A toothed belt runs in the side of a robot's wrist. This part closes that side and keeps wood dust off the belt. Datum: the main pulley's axis in the joint face, x along the wrist.

- Joint face: bounded by a 90 mm radius about (0, 0), a 76 mm radius about (-305, 0) and their tangents. A round opening of 64 mm radius lies at (0, 0).
- M6 threads, fourteen: radius 79 about (0, 0) at ±30° and ±90°; radius 65 about (-305, 0) at ±90° and ±150°; (-76, ±75.5), (-152.5, ±72), (-229, ±68.5).
- Moving parts: up to 49 mm from either axis. One belt run bulges to 56 mm from the centreline at x = -80.
- Pulleys rise 27 mm above the face, screw heads 37 mm.
- IP65, with liquid sealant on the joint.
- The wrist swings near timber, so knocks are likely.
- 1,500 a year.

Knocks and a sealed joint call for a stiff shell with a broad, flat rim. A sand casting in A356 gives both in one piece, with rounded edges that slide off timber. 1,500 a year would not pay for a die-casting tool.

The rim is about 21 mm wide. It carries the sealant and leaves metal on both sides of the screws. The M6 heads sit at the bottom of 11 mm counterbores, 13 mm above the joint, so short screws do and no head stands out.

The hollow follows the outline about 22 mm inside it. Where the belt bulges, that leaves about 8 mm. The cover is 50 mm high with a 7 mm roof, so its inside clears the highest screw heads by about 5 mm.

The hollow faces down in the mould and its walls lean for draft. Only the joint face and the holes are machined.

The part in build123d (millimetres):

```python
"""Belt cover."""

import math
from typing import NamedTuple
from build123d import *

X = Vector(1, 0, 0)
Z = Vector(0, 0, 1)
STOCK = 4  # a milling cut clears three times this; the cover itself is cast with 3 to spare on its joint face
METRIC = {3: (0.5, 3.4, 5.5, 6.5, 2.5), 4: (0.7, 4.5, 7, 8, 3), 5: (0.8, 5.5, 8.5, 10, 4), 6: (1, 6.6, 10, 11, 5), 8: (1.25, 9, 13, 15, 6), 10: (1.5, 11, 16, 18, 8),
          12: (1.75, 13.5, 18, 20, 10), 16: (2, 17.5, 24, 26, 14), 20: (2.5, 22, 30, 33, 17), 24: (3, 26, 36, 40, 19)}
FINE = {8: 1, 10: 1, 12: 1.5, 16: 1.5}  # pitches of the oil and hydraulic ports (ISO 9974)


class Holes(NamedTuple):
    """Holes that go into a plane: drilled, tapped, reamed, or sunk with a flat floor."""
    plane: Plane
    spots: list
    d: float
    depth: float
    kind: str = "drilled"
    fine: bool = False

    @property
    def pitch(self):
        return 0 if self.kind != "tapped" else FINE[self.d] if self.fine else METRIC[self.d][0]


class Flat(NamedTuple):
    """A milled face w x h with corners r, cleared up to `over`."""
    plane: Plane
    w: float
    h: float
    over: float = 3 * STOCK
    r: float = 25


def placed(frame, plane):
    return Plane(frame.location * plane.location)


class Bolts(NamedTuple):
    """Screws across a joint face: the plane looks toward their heads, which bear `grip` above it, or on a washer that lies there."""
    plane: Plane
    spots: list
    size: int
    length: float
    grip: float
    washer: tuple = (0, 0, 0)

    def on(self, frame):
        return self._replace(plane=placed(frame, self.plane))

    def places(self):
        return [self.plane.location * Pos(x, y, self.grip) for x, y in self.spots]

    def tapped(self, depth=None):
        return Holes(self.plane, self.spots, self.size, depth or self.length - self.grip - self.washer[2] + max(2, math.ceil(1.5 * METRIC[self.size][0])), "tapped")

    def clear(self, past=1):
        return Holes(self.plane.offset(self.grip), self.spots, METRIC[self.size][1], self.grip + past)

    def sunk(self, depth):
        return Holes(self.plane.offset(self.grip + depth), self.spots, max(METRIC[self.size][3], round(1.1 * self.washer[1])), depth, "sunk")


def polar(r, angle):
    return r * math.cos(math.radians(angle)), r * math.sin(math.radians(angle))


THICK_R = (90, 76)
A5_CROSS = -305
COVER_H = 50
BELT_COVER_BOLTS = Bolts(Plane.XY, [polar(THICK_R[0] - 11, a) for a in (-90, -30, 30, 90)] + [(A5_CROSS + x, y) for x, y in (polar(THICK_R[1] - 11, a) for a in (90, 150, 210, 270))]
                         + [(A5_CROSS * k / 4, side * (THICK_R[0] - 11 + (THICK_R[1] - THICK_R[0]) * k / 4)) for k in (1, 2, 3) for side in (1, -1)], 6, 25, 13)


def cut(*shapes):
    add(list(shapes), mode=Mode.SUBTRACT)


def chamfered(outline):
    """An outline of (diameter, z), with each corner that has a third number chamfered by it."""
    points = []
    for before, here, after in zip(outline[-1:] + outline[:-1], outline, outline[1:] + outline[:1]):
        if len(here) == 2:
            points.append(here)
            continue
        for other in (before, after):
            share = here[2] / math.hypot((other[0] - here[0]) / 2, other[1] - here[1])
            points.append((here[0] + (other[0] - here[0]) * share, here[1] + (other[1] - here[1]) * share))
    return points


def half_section(outline):
    return Face(Wire.make_polygon([(d / 2, 0, z) for d, z in chamfered(outline)]))


def turned(outline, plane=Plane.XY):
    return plane.location * Solid.revolve(half_section(outline), 360, Axis.Z)


def closed(outside, inside=None):
    return outside + (inside[::-1] if inside else [(0, outside[-1][1]), (0, outside[0][1])])


def outline(corners):
    """A face through corners (x, y), or (x, y, radius) where they are rounded."""
    face = Face(Wire.make_polygon([c[:2] for c in corners]))
    for x, y, *radius in corners:
        if radius:
            face = face.fillet_2d(radius[0], [face.vertices().sort_by_distance((x, y, 0))[0]])
    return face if face.normal_at().Z > 0 else -face


def oblong(w, h, r, at=(0, 0)):
    return outline([(at[0] + a * w / 2, at[1] + b * h / 2, r) for a, b in ((-1, -1), (1, -1), (1, 1), (-1, 1))])


def hull(circles, grow=0.0):
    """The face that a band round circles (x, y, r), listed anticlockwise, encloses."""
    pairs = list(zip(circles, circles[1:] + circles[:1]))
    normals = [math.degrees(math.atan2(b[1] - a[1], b[0] - a[0]) - math.acos((a[2] - b[2]) / math.dist(a[:2], b[:2]))) for a, b in pairs]
    on = lambda c, angle: Vector(*c[:2]) + Vector(*polar(c[2] + grow, angle))
    edges = []
    for (a, b), now, following in zip(pairs, normals, normals[1:] + normals[:1]):
        edges += [Edge.make_line(on(a, now), on(b, now)), Edge.make_three_point_arc(on(b, now), on(b, now + (following - now) % 360 / 2), on(b, following))]
    return Face(Wire(edges))


def slab(circles, levels, plane=Plane.XY):
    """A drafted body on a hull: levels are (height, how far the outline has grown there)."""
    return Solid.make_loft([(plane.offset(z).location * hull(circles, grow)).outer_wire() for z, grow in levels], ruled=True)


def hole(d, depth, kind, pitch):
    point = lambda size, z: [(size, -z), (0, -z - size / 2 * math.tan(math.radians(31)))]  # a 118 degree drill
    if kind == "tapped":
        return [(0, 1), (d, 1), (d, -depth), (d - pitch, -depth), *point(d - pitch, depth + 2 * pitch)]
    return [(0, 1), (d, 1), *([(d, -depth), (0, -depth)] if kind == "sunk" else point(d, depth))]


def removed(feature):
    """The metal that a machined feature takes away."""
    if isinstance(feature, Holes):
        return [turned(hole(feature.d, feature.depth, feature.kind, feature.pitch), placed(feature.plane, Plane((x, y, 0)))) for x, y in feature.spots]
    if isinstance(feature, Flat):
        return [feature.plane.location * Solid.extrude(oblong(feature.w, feature.h, feature.r), Z * feature.over)]
    plane, d, depth, lead, over = feature
    return [turned(closed([(d, -depth), *([(d, -lead), (d + 2 * lead, 0)] if lead else []), (d + 2 * lead, over)]), plane)]


def machine(features):
    for feature in features:
        cut(*removed(feature))


THICK_OUTLINE = [(A5_CROSS, 0, THICK_R[1]), (0, 0, THICK_R[0])]
BELT_COVER_CUTS = [Flat(Plane((A5_CROSS / 2 + 8, 0, 0), X, -Z), 500, 200), BELT_COVER_BOLTS.sunk(30), BELT_COVER_BOLTS.clear()]


def belt_cover_body():
    return slab(THICK_OUTLINE, [(-3, 0), (14, -1), (24, -4), (33, -10), (41, -19), (46, -30), (49, -44), (COVER_H, -60)])


def belt_cover_room():
    return slab(THICK_OUTLINE, [(-30, -22), (-3, -21), (24, -22), (34, -28), (40, -38), (COVER_H - 7, -60)])


with BuildPart() as part:
    add(belt_cover_body())
    cut(belt_cover_room())
    machine(BELT_COVER_CUTS)

result = part.part
```
